This piece closes one end of the cylindrical muffler of a 20 kW petrol engine and lets an exhaust pipe in.

- Muffler shell: tube of 120 mm outside diameter, 1 mm wall, stainless steel, cut square.
- Pipe: 25 mm outside diameter, stainless steel, entering on the shell's axis.
- Both joints must be gas-tight and permanent.
- The muffler weighs just under 2 kg and hangs mainly by two such pipes, one at each end, so about half its weight passes through this piece, shaken at up to 100 Hz.
- Hot exhaust gas inside; rain and wash water outside.

Yearly need: 200.

Hot gas and water together call for stainless steel, and welding is easiest when all the pieces match. So the end is 304 sheet, 1 mm thick like the shell: two equal edges heat evenly under the torch.

The disc is 123 mm across. That leaves a ledge of 1.5 mm all round the 120 mm shell, on which a fillet weld can lie, and the disc needs no flanging to fit inside the tube. The centre hole is 25.2 mm, which leaves 0.1 mm round the pipe: enough to slide it through, and close enough to weld.

A flat disc with one hole needs only a laser, with no press tool for 200 pieces. It is tumbled afterwards to take off the burr.

The model, in CadQuery:

```python
"""Muffler end."""

import cadquery as cq

MUFFLER_D = 120
EXHAUST_D = 25
TAIL_PIPE_AT = (34, -14)
outlet = False

result = (
    cq.Workplane("XZ")
    .circle((MUFFLER_D + 3) / 2)
    .pushPoints([(0, 0)] + [TAIL_PIPE_AT] * outlet)
    .circle((EXHAUST_D + 0.2) / 2)
    .extrude(-1)
)
```
